A quadcopter's body is closed from above by this visible cover, which also carries the four rotor drives; 100,000 are needed a year. Measured from the craft's middle and the seam with the lower shell, the outline is 57 mm out between the diagonal arms, 15 mm to each side of an arm at 136 mm, and 24 mm in radius round each rotor axis at 179 mm; locating ribs stand 1.8 mm inside it. On each arm 2 mm tapping screws arrive from below at 69.5 mm, 196 mm and 164.5 mm (12.5 mm each side), and others hold the drive 9 mm above the seam, at 148.6 mm and at 184.4 mm (16.6 mm each side). Each drive pulls up with 2.6 N, sheds about 7 W, and has a 27.7 mm gear 11.5 to 15.5 mm above the seam and an 8.5 mm sleeve leaving through the top, under blades that sweep 26 mm up.

Body, arms and drive mounts are one ABS moulding, painted silver, because at this volume one tool is cheaper than joining separate arms. The crown stands 23 mm over the seam, which covers the gear and stays 3 mm under the blades. The wall is 1.4 mm, leaving the lower shell's ribs 0.4 mm of play.

Posts grow from the crown to every screw. The drive posts end 9 mm above the seam and are 4.4 mm across there, which keeps the outboard two about 1.4 mm from the gear's teeth. They thicken toward the crown for draft.

Heat leaves through slots in the pods, and the sleeve through an 11 mm hole with over 1 mm to spare all round. All openings run along the mould's pull, so core and cavity shut off against each other within the wall and no slides are needed.

The part in CadQuery (millimetres):

```python
"""Upper shell, lying on its crown: +z is down in flight, and the seam is at z = 53.

Along an arm, u is the distance from the middle of the craft and v the distance across.
"""

import math
import cadquery as cq

ARMS = {"front left": 225, "front right": 315, "rear right": 45, "rear left": 135}
ROTOR = 179  # u of the rotor axes
SEAM = 53  # z where the shells meet
WALL = 1.4
DRAFT = 0.6
PILOT = 0.8  # pilot hole over tapping screw
WAIST, POD_R = 57, 24
ARM_PLAN = [(49, 33.3), (60, 28), (73, 24), (88, 21), (104, 18.4), (120, 16.3), (136, 14.9), (146, 15.4), (155, 17.8), (163, 21), (171, 23.2)]  # u, v
CROWN = [(0, 23, 2.4), (30, 22.5, 2.4), (55, 21, 2.4), (80, 18.5, 2.5), (100, 16.5, 2.5), (120, 14.7, 2.5), (136, 13.7, 2.5), (148, 16.3, 2.4), (158, 20, 2.4), (166, 22.3, 2.4), (174, 23, 2.4), (210, 23, 2.4)]
SHOULDER = {0: 0, 6: 0, 14: -0.006, 24: -0.016, 35: -0.022, 45: -0.004, 55: 0.032, 66: 0.028, 77: 0.008, 90: 0}
SHOULDER_FADE = [(0, 1), (100, 1), (145, 0), (210, 0)]
SEAT_U = 69.5
SHELL_SCREWS, SHELL_PILOT_Z = [(SEAT_U, 0), (164.5, 12.5), (164.5, -12.5), (196, 0)], 42  # u, v
POST_D = 4.4
UPPER_RIBS = (0.2, 0.55)
CROWN_VENTS = [((u, 17.4 + k * 0.5), (u - 0.8, 19.1 + k * 0.6)) for k, u in enumerate((86.5, 83.3, 80.1, 76.9))]
POD_VENTS = [((152.5, 9.5), (149.5, 13)), ((157, 10.3), (153.5, 14.3)), ((161.5, 11), (157.8, 15.5))]
POD_SLOTS, POD_SLOT_R, POD_SLOT_WIDTH = ((20, 54), (90, 118)), 19, 2.6  # degrees from the arm's line
SCOOP_U, SCOOP_WIDTH, SCOOP_LENGTH, SCOOP_BAR = 118.5, 12, 5, 1
SHAFT_HOLE_D, OIL_HOLE_U, OIL_HOLE_D = 11, 158, 3.5
CARRIER_Z = 44
CARRIER_T = 1.8
MOTOR_Z = CARRIER_Z + CARRIER_T
CARRIER_SCREWS = [(5.4, 16.6), (5.4, -16.6), (-30.4, 0)]  # from the rotor axis


def lean(height, draft=DRAFT):
    return abs(height) * math.tan(math.radians(draft))


def peg(x, y, d, z0, z1, draft=DRAFT):
    """A post of diameter d at z0 that thins toward z1; with a negative draft it thickens."""
    base = cq.Plane((x, y, z0), (0.6, 0.8, 0), (0, 0, math.copysign(1, z1 - z0)))
    if not draft:
        return cq.Solid.makeCylinder(d / 2, abs(z1 - z0)).moved(base.location)
    return cq.Solid.makeCone(d / 2, d / 2 - lean(z1 - z0, draft), abs(z1 - z0)).moved(base.location)


def pilot(x, y, screw, mouth, floor):
    """The cored hole for a tapping screw."""
    return peg(x, y, screw * PILOT + 0.05, mouth, floor)


def block(xs, ys, z0, z1, draft=DRAFT):
    """A rib or box that spans xs and ys at z0 and thins toward z1."""
    (x0, x1), (y0, y1), e = sorted(xs), sorted(ys), lean(z1 - z0, draft)
    rims = [
        cq.Wire.makePolygon([(x0 + k, y0 + k, z), (x1 - k, y0 + k, z), (x1 - k, y1 - k, z), (x0 + k, y1 - k, z)], close=True)
        for k, z in ((0, z0), (e, z1))
    ]
    return cq.Solid.makeLoft(rims, True)


def slot(a, b, width, z0, z1):
    """A round-ended slot from a to b."""
    dx, dy = b[0] - a[0], b[1] - a[1]
    return (
        cq.Workplane("XY", origin=((a[0] + b[0]) / 2, (a[1] + b[1]) / 2, z0))
        .slot2D(math.hypot(dx, dy) + width, width, math.degrees(math.atan2(dy, dx)))
        .extrude(z1 - z0)
        .val()
    )


def pod_slot(first, last, z0, z1):
    """A round-ended slot around the rotor axis, from one angle to another."""

    def at(r, angle, ahead=0.0):
        c, s = math.cos(math.radians(angle)), math.sin(math.radians(angle))
        return (r * c - ahead * s, r * s + ahead * c)

    half, middle = POD_SLOT_WIDTH / 2, (first + last) / 2
    inner, outer = POD_SLOT_R - half, POD_SLOT_R + half
    return (
        cq.Workplane("XY", origin=(ROTOR, 0, z0))
        .moveTo(*at(outer, first))
        .threePointArc(at(outer, middle), at(outer, last))
        .threePointArc(at(POD_SLOT_R, last, half), at(inner, last))
        .threePointArc(at(inner, middle), at(inner, first))
        .threePointArc(at(POD_SLOT_R, first, -half), at(outer, first))
        .close()
        .extrude(z1 - z0)
        .val()
    )


def both(*shapes):
    return [*shapes, *(s.mirror("XZ") for s in shapes)]


def on_arms(*shapes):
    return [s.rotate((0, 0, 0), (0, 0, 1), angle) for angle in ARMS.values() for s in shapes]


def value_at(rows, x, column):
    """A table's value at x, on a smooth curve that never overshoots the rows."""
    k = max(i for i in range(len(rows) - 1) if rows[i][0] <= x)
    rates = [0, *((b[column] - a[column]) / (b[0] - a[0]) for a, b in zip(rows, rows[1:])), 0]
    start, end = (2 * p * q / (p + q) if p * q > 0 else 0 for p, q in (rates[k:k + 2], rates[k + 1:k + 3]))
    step = rows[k + 1][0] - rows[k][0]
    t = (x - rows[k][0]) / step
    return rows[k][column] + t * t * (3 - 2 * t) * (rows[k + 1][column] - rows[k][column]) + step * t * (1 - t) * ((1 - t) * start - t * end)


# The seam along one side of an arm, from the waist to the widest place of the pod.
waist = WAIST / math.sqrt(2)
rim_line = cq.Edge.makeSpline(
    [cq.Vector(u, v, 0) for u, v in [(waist, waist), *ARM_PLAN, (ROTOR, POD_R)]],
    tangents=[cq.Vector(1, -1, 0).normalized(), cq.Vector(1, 0, 0)],
    scale=False,
)


def arm_section(place, inset):
    """A quarter oval from the rim to the arm's ridge. Near the waist the sections fan in toward the middle."""
    along = rim_line.tangentAt(place)
    rim = rim_line.positionAt(place) + cq.Vector(along.y, -along.x, 0) * inset
    fan = max(1 - place / 0.45, 0)
    ridge = cq.Vector(rim.x - (WAIST - inset) / math.sqrt(2) * fan**2 * (2.75 - 1.75 * fan), 0, 0)
    fullness, angles, points = value_at(CROWN, rim.Length, 2), list(SHOULDER), []
    for angle in angles:
        out, up = math.cos(math.radians(angle)), math.sin(math.radians(angle))
        size = (out**fullness + up**fullness) ** (1 / fullness) / (1 + SHOULDER[angle] * value_at(SHOULDER_FADE, rim.Length, 1))
        spot = ridge + (rim - ridge) * (out / size * (1 - 0.03 * up / size))
        points.append(spot + cq.Vector(0, 0, SEAM - up / size * (value_at(CROWN, spot.Length, 1) - inset)))
    ways = [cq.Vector(0, 0, points[-1].z - SEAM) - (rim - ridge) * 0.03, (ridge - rim) * 0.97]
    return cq.Edge.makeSpline(points, tangents=[w * math.radians(1) for w in ways], parameters=angles, scale=False)


def pod_face(section):
    """The quarter of the pod's skin that the last section sweeps around the rotor axis."""
    middle = cq.Vector(ROTOR, 0, SEAM)
    profile = cq.Wire.assembleEdges([
        section,
        cq.Edge.makeLine(section.endPoint(), middle),
        cq.Edge.makeLine(middle, section.startPoint()),
    ])
    quarter = cq.Solid.revolve(cq.Face.makeFromWires(profile), -90.0, cq.Vector(ROTOR, 0, 0), cq.Vector(ROTOR, 0, 1))
    return cq.Workplane(obj=quarter).faces("not %PLANE").val()


def x_body(inset=0.0):
    """The X-shaped body on the crown's side of the seam."""
    sections = [arm_section(k / 24, inset) for k in range(25)]
    flank = cq.Solid.makeLoft([cq.Wire.assembleEdges([s]) for s in sections]).Faces()[0]
    faces = on_arms(*both(flank, pod_face(sections[-1])))
    rim = [e for f in faces for e in f.Edges() if e.Length() > 0.01 and abs(e.positionAt(0.5).z - SEAM) < 0.01]
    lid = cq.Face.makeFromWires(cq.Wire.assembleEdges(rim))
    return cq.Solid.makeSolid(cq.Shell.makeShell([*faces, lid])).fix()


def wall_ribs(places, z0, z1, gap, draft):
    """Ribs square to the wall, from gap inside it to 2.6 inside it."""
    ribs = []
    for place in places:
        along = rim_line.tangentAt(place)
        at = cq.Location(rim_line.positionAt(place), cq.Vector(0, 0, 1), math.degrees(math.atan2(along.y, along.x)))
        ribs.append(block((-0.5, 0.5), (-WALL - gap, -WALL - 2.6), z0, z1, draft).moved(at))
    return on_arms(*both(*ribs))


carrier_posts = [(ROTOR + u, v) for u, v in CARRIER_SCREWS]

posts = [peg(u, v, POST_D - lean(1), SEAM + 1, 28, -DRAFT) for u, v in SHELL_SCREWS]
posts += [peg(u, v, POST_D, CARRIER_Z, 28, -DRAFT) for u, v in carrier_posts]
room = x_body(WALL).cut(*on_arms(*posts), *wall_ribs(UPPER_RIBS, SEAM - 2, 36, -0.7, -DRAFT)).clean()

scoop_bar = (
    cq.Workplane("XY", origin=(SCOOP_U + 0.45 * SCOOP_LENGTH, 0, 26))
    .rect(SCOOP_BAR, SCOOP_WIDTH)
    .extrude(SEAM - 28)
)
scoop = (
    cq.Workplane("XY", origin=(0, 0, 26))
    .moveTo(SCOOP_U, -SCOOP_WIDTH / 2)
    .threePointArc((SCOOP_U + SCOOP_LENGTH, 0), (SCOOP_U, SCOOP_WIDTH / 2))
    .close()
    .extrude(SEAM - 28)
    .cut(scoop_bar)
)
openings = scoop.solids().vals()
openings += both(*(pod_slot(first, last, 26, SEAM - 2) for first, last in POD_SLOTS))
openings += [peg(ROTOR, 0, SHAFT_HOLE_D, 26, 36, 0), peg(OIL_HOLE_U, 0, OIL_HOLE_D, 26, 40, 0)]
openings += both(*(slot(a, b, 1.6, 30, SEAM + 1) for a, b in CROWN_VENTS + POD_VENTS))
openings += [pilot(u, v, 2, SEAM + 0.5, SHELL_PILOT_Z) for u, v in SHELL_SCREWS]
openings += [pilot(u, v, 2, CARRIER_Z + 0.5, MOTOR_Z - 6.6) for u, v in carrier_posts]

shell = x_body().cut(room).clean().cut(*on_arms(*openings)).clean()

result = cq.Workplane(obj=shell)
```
